Two arms join a pool robot's floating handle tube to its pivots. "Out" is the distance from the robot's middle plane.

- The pivot is an 8 mm pin reaching 221 out, with a circlip groove at 213.6. The clip opens to 14.7 mm when fitted.
- The arm runs against a slider whose face is at 197.2 out; the body cover beside it is at 196.
- The tube's axis lies 187 mm above the pivot. The tube is 48.3 mm across and ends at 178 out. Its plug carries a 10 mm hexagon with a screw pilot, ending at 197.5 out, which must keep both arms in line.
- The arm swings 90° each way, down onto the covers.
- Under the pivot a bracket 60 mm long stands on the cover, out to 200.3, with its top 15 mm below the pin's axis. The arm has to clear it, upright and folded.
- Lifting the robot by one end puts 200 N through one arm.
- Pool water and sun. Needed: 8,000 a year, the same part left and right.

With the tube at 178 out and the pivot beyond 197, the arm has to lean outward as it comes down. I make it a channel open toward the body, which lets the core draw straight out and leaves a smooth outside for the hand. The walls are 2.5 mm ASA, with a 2.6 mm rib down the middle.

At the top, a socket covers the last 26 mm of tube, and a hexagonal pocket takes the plug's key. One sunk screw holds the arm, so the handle comes apart for service. At the bottom, a boss runs on the pin over 16 mm: 200 N over 8 × 16 mm is 1.6 MPa. How far the channel bends under that load is still to be tested. The hole is 8.2 mm, and a 15 mm recess gives the circlip room to open. The outer heel is rounded.

CAD program (FreeCAD, mm):

```python
"""Handle arm, drawn with x along the robot's travel, y up and z outward from its middle plane.

The pivot is at y = 173; constants ending in _Z are heights, along y.
"""

import math
import FreeCAD as App
import Part
from FreeCAD import Vector

WALL = 2.5
DRAFT = 0.6  # degrees, on bosses and ribs
RIB_BLEND = 1
CLEAR_42 = 4.6
PIVOT_Z = 173
HANDLE_Z = 360
GRIP_D = 48.3
SOCKET_R, SOCKET_OUT = 28.5, (151.5, 180)
KEY_AF, KEY_OUT = 10, (190, 197.5)  # the hexagon that keys each arm to the tube: mouth and floor of its pocket
ARM_ROWS = [(PIVOT_Z - 1, 12.7, 217), (204, 15, 218.3), (245, 18, 220), (287, 21.8, 221.5),
            (310, 24, 219), (330, 25.8, 215.2), (350, 27.3, 210.4), (364, 27, 206.2)]
ARM_INNER = [(150, 197.5), (162, 197.5), (174, 197.5), (187, 197.8), (209, 200.5), (228, 204.3), (252, 206), (281, 203), (300, 196.6), (317, 185), (332, 170.5), (347, 155), (366, 153)]
HEEL = (13.3, 217.6, 5.5)  # radius, outer face, edge
PIN_D = 8
CLIP_OUT = 213.6


def tan(degrees):
    return math.tan(math.radians(degrees))


def polar(r, degrees):
    return r * math.cos(math.radians(degrees)), r * math.sin(math.radians(degrees))


def cone(d, z0, z1, at=(0, 0), draft=DRAFT):
    """A round that is d across at z0 and narrows towards z1."""
    h = abs(z1 - z0)
    body = Part.makeCone(d / 2, d / 2 - h * tan(draft), h) if draft else Part.makeCylinder(d / 2, h)
    turn = App.Rotation(Vector(-3, 4, 0), Vector(), Vector(0, 0, z1 - z0), "ZXY")
    body.Placement = App.Placement(Vector(*at, z0), turn)
    return body


def block(x0, x1, y0, y1, z0, z1):
    return Part.makeBox(x1 - x0, y1 - y0, z1 - z0, Vector(x0, y0, z0))


def slab(x0, x1, y0, y1, z0, z1, draft=DRAFT):
    """A block that has its size at z0 and narrows towards z1."""
    def outline(z, i):
        corners = [(x0 + i, y0 + i), (x1 - i, y0 + i), (x1 - i, y1 - i), (x0 + i, y1 - i), (x0 + i, y0 + i)]
        return Part.makePolygon([Vector(x, y, z) for x, y in corners])

    return Part.makeLoft([outline(z0, 0), outline(z1, abs(z1 - z0) * tan(draft))], True, True)


def hexagon(flats, z0, z1, at=(0, 0)):
    """A hexagon of that size across its flats at z0, which narrows towards z1."""
    def outline(z, apothem):
        corners = [polar(apothem / math.cos(math.pi / 6), 60 * k) for k in range(6)]
        points = [Vector(at[0] + x, at[1] + y, z) for x, y in corners]
        return Part.makePolygon(points + points[:1])

    return Part.makeLoft([outline(z0, flats / 2), outline(z1, flats / 2 - abs(z1 - z0) * tan(DRAFT))], True, True)


def turned(profile):
    """A body of revolution about z from (radius, z) points."""
    points = [Vector(r, 0, z) for r, z in profile]
    face = Part.Face(Part.makePolygon(points + points[:1]))
    return face.revolve(Vector(0, 0, 0), Vector(0, 0, 1), 360)


def middle(edge):
    return edge.discretize(3)[1]


def inside_corners(part):
    """The edges along which two faces of a part meet in a sharp inside corner."""
    corners = []
    for edge in part.Edges:
        faces = part.ancestorsOfType(edge, Part.Face)
        if len(faces) != 2:
            continue
        point = middle(edge)
        n0, n1 = [face.normalAt(*face.Surface.parameter(point)) for face in faces]
        # beside an inside corner there is material, beside an outside one there is none
        if n0.cross(n1).Length > 0.5 and part.isInside(point + (n0 - n1) * 0.01, 1e-6, False):
            corners.append(edge)
    return corners


def arm_section(z, half, out):
    """A U that is open towards the body."""
    nose = out - 0.96 * half
    a, b, c, d = Vector(half + 0.9, z, 140), Vector(half, z, nose), Vector(-half, z, nose), Vector(-half - 0.9, z, 140)
    return Part.Wire([Part.LineSegment(a, b).toShape(), Part.Arc(b, Vector(0, z, out), c).toShape(),
                      Part.LineSegment(c, d).toShape(), Part.LineSegment(d, a).toShape()])


def arm_hollow_side(shift=0):
    """All that lies on the body's side of the arm's curved inner edge."""
    edge = [Vector(-40, z, out + shift) for z, out in ARM_INNER]
    curve = Part.BSplineCurve()
    curve.interpolate(edge)
    back = Part.makePolygon([edge[-1], Vector(-40, edge[-1].y, 120), Vector(-40, edge[0].y, 120), edge[0]])
    return Part.Face(Part.Wire([curve.toShape(), *back.Edges])).extrude(Vector(80, 0, 0))


def arm_blade(inset=0):
    curve = Part.BSplineCurve()
    curve.interpolate([Vector(*row) for row in ARM_ROWS])
    rows = curve.toShape().discretize(15)
    sections = [arm_section(row.x, row.y - inset, row.z - inset) for row in rows]
    return Part.makeLoft(sections, True, False, False, 8)


def arm_heel(inset=0):
    r, out = HEEL[0] - inset, HEEL[1] - inset
    heel = cone(2 * r + 0.6, 190 - inset, out, (0, PIVOT_Z))
    rim = [e for e in heel.Edges if e.CenterOfMass.z > out - 0.01]
    return heel.makeFillet(HEEL[2] - inset, rim)


def arm_socket(inset=0):
    r, (mouth, ball) = SOCKET_R - inset, SOCKET_OUT
    mouth -= 2 * inset
    y, z = polar(r - 0.3, 45)
    rim, top = Vector(0, r - 0.3, ball), Vector(0, 0, ball + r - 0.3)
    tip = Part.Arc(rim, Vector(0, y, ball + z), top).toShape()
    side = Part.makePolygon([top, Vector(0, 0, mouth), Vector(0, r, mouth), rim])
    socket = Part.Face(Part.Wire([tip, *side.Edges])).revolve(Vector(0, 0, 0), Vector(0, 0, 1), 360)
    return socket.translated(Vector(0, HANDLE_Z, 0))


def make_handle_arm():
    pivot, grip, hub = (0, PIVOT_Z), (0, HANDLE_Z), ARM_INNER[0][1]
    sleeve = turned([(GRIP_D / 2 + 0.45, 145), (SOCKET_R, 145), (SOCKET_R + 0.75, 215), (GRIP_D / 2 - 0.3, 215)])
    sleeve = sleeve.translated(Vector(*grip, 0))
    rib = slab(-1.3, 1.3, PIVOT_Z - 14, HANDLE_Z - SOCKET_R + 1.5, 225, 160, draft=0.5).cut(arm_hollow_side(3))
    brace = slab(-15, 15, PIVOT_Z - 1.3, PIVOT_Z + 1.3, 225, hub + 2.5, draft=0.5)
    key_boss = cone(15.4, KEY_OUT[0], 215, grip, -DRAFT)
    boss = turned([(0, hub + 0.2), (6.6, hub + 0.2), (6.75, CLIP_OUT - 2.9), (11.2, CLIP_OUT - 2.9), (11.4, 225), (0, 225)])
    boss = boss.rotated(Vector(0, 0, 0), Vector(0, 0, 1), 90).translated(Vector(*pivot, 0))

    room = arm_blade(WALL).fuse(arm_socket(WALL + 0.4)).fuse(arm_heel(WALL))
    for feature in (sleeve, rib, brace, boss, key_boss):
        room = room.cut(feature)

    lip = sleeve.common(block(-22, 22, 300, HANDLE_Z, SOCKET_OUT[0], 176))
    socket = arm_socket().fuse(lip).removeSplitter()
    arm = arm_blade().fuse(arm_heel()).cut(arm_hollow_side()).fuse(socket)
    arm = arm.cut(room)
    roots = [e for e in inside_corners(arm) if middle(e).y < HANDLE_Z - SOCKET_R + 1]
    arm = arm.makeFillet(RIB_BLEND, roots)  # the rib's roots and the heel's

    arm = arm.cut(cone(15, CLIP_OUT - 0.2, 225, pivot, -DRAFT))  # DIN 471: the clip opens to 14.7
    arm = arm.cut(cone(PIN_D + 0.2, CLIP_OUT, hub - 1, pivot, -DRAFT))
    # one sunk screw holds the arm on the tube, so that the handle comes off for service
    arm = arm.cut(hexagon(KEY_AF, *KEY_OUT, grip))
    arm = arm.cut(cone(9, KEY_OUT[1] + WALL, 225, grip, -DRAFT))
    arm = arm.cut(cone(CLEAR_42, KEY_OUT[0], 225, grip, 0))
    return arm


result = make_handle_arm()
Part.show(result)
```
